A saw's crosscut fence is clamped at any angle by a hand knob under a slotted steel frame. Between knob and frame goes a washer.

- The slot is 10 mm wide, between two painted tubes 30 mm wide whose corners are rounded by 3 mm.
- An M8 bolt comes down through the slot. The knob's hub is 22 mm across.
- Tightened by hand, the bolt pulls about 2.5 kN.
- With the knob slackened, the washer slides along the slot by some 300 mm. It must not drop into the slot or catch.

Quantity: 600 a year, for indoor use.

The rounded tube corners make the 10 mm slot 16 mm wide at its mouth. A standard M8 washer is just 16 mm across and would sit on the curves and wedge in. This one is 32 mm across, so it rests on 8 mm of flat tube on each side.

The knob's hub, at 22 mm, also reaches past the mouth. The pull therefore passes almost straight through the washer into the tubes and bends it little, and 3 mm of mild steel is enough. The 9 mm bore leaves the M8 bolt 1 mm of play, so the washer can settle flat.

It is a plain disc, laser-cut from sheet. Tumbling takes the burr off the rim, which would otherwise scrape the paint as it slides, and zinc plating keeps it from rusting on to the tubes.

The model, in OpenSCAD:

```openscad
// Fence washer.

$fn = 96;

eps = 0.01;

d = 32;
bore = 9;
thickness = 3;

module fence_washer() {
    difference() {
        cylinder(d = d, h = thickness);
        translate([0, 0, -eps])
            cylinder(d = bore, h = thickness + 2 * eps);
    }
}

fence_washer();
```
